The pickup brush of a grass collector needs a body that carries its bristles, 200 a year. Eight bought bristle strips, 792 mm long with backs 26 mm wide, lie along it at equal angles. Each has a clamp bar on top, five 4.8 mm tapping screws at a pitch of 180 mm, and weighs 0.6 kg with its bar.

Steel discs, whose outside can be made to suit, hold the 25 mm stub shafts at its ends. The finished brush is 360 mm across, turns at up to 500 rpm and takes up to 26 N·m from its motor. It works in wet grass and grit, and worn strips are replaced in the field.

Eight backs side by side set the diameter. Below 68 mm their edges would touch, so I take steel tube of 76 mm, where each 26 mm back has nearly 30 mm of circumference.

Strength hardly matters. The motor's 26 N·m makes 1.6 MPa of shear in a 2 mm wall. The wall is there for the screws: at 500 rpm a strip pulls outward with about 130 N, or 26 N for each of its five screws. They cut their own thread in 3.8 mm holes, so there are no nuts inside the tube, and a worn strip can be changed from outside.

The tube is S235, sawn to the strips' 792 mm so that they are backed to their ends, and drilled in eight rows 45 degrees apart. The outer holes lie 36 mm from the ends. The 72 mm bore takes the discs, and the outer one at each end is welded in before painting.

CAD program (build123d, mm):

```python
"""Brush core."""

from functools import cache
from math import cos, radians, sin
from build123d import *

TAPPING_PILOT = 3.8
BRUSH_HALF = 396
CORE_D = 76
CORE_WALL = 2
STRIPS = 8
STRIP_SCREWS = (-360, -180, 0, 180, 360)


def holes(d, points, plane=Plane.XY, depth=None):
    with Locations(*[plane.location * Pos(*p) for p in points]):
        Hole(d / 2, depth)


def tube(section, length, start=0, end=0):
    """A square or round tube along z, with its ends mitred about y."""
    w = section[0]
    with BuildSketch(Plane.XY.offset(-w * bool(start))) as sketch:
        if len(section) == 2:
            Circle(w / 2)
            Circle(w / 2 - section[1], mode=Mode.SUBTRACT)
        else:
            RectangleRounded(w, section[1], section[3])
            RectangleRounded(w - 2 * section[2], section[1] - 2 * section[2], section[3] - section[2], mode=Mode.SUBTRACT)
    extrude(sketch.sketch, length + w * bool(start) + w * bool(end))
    for z, mitre, keep in ((0, start, Keep.TOP), (length, end, Keep.BOTTOM)):
        if mitre:
            split(bisect_by=Plane((0, 0, z), z_dir=(-sin(radians(mitre)), 0, cos(radians(mitre)))), keep=keep)


@cache
def make_brush_core():
    with BuildPart() as part:
        tube((CORE_D, CORE_WALL), 2 * BRUSH_HALF)
        for k in range(STRIPS):
            holes(TAPPING_PILOT, [(0, BRUSH_HALF + z) for z in STRIP_SCREWS], Plane.YZ.rotated((0, 0, 360 * k / STRIPS)).offset(CORE_D / 2), 4)
    return part.part


result = make_brush_core()
```
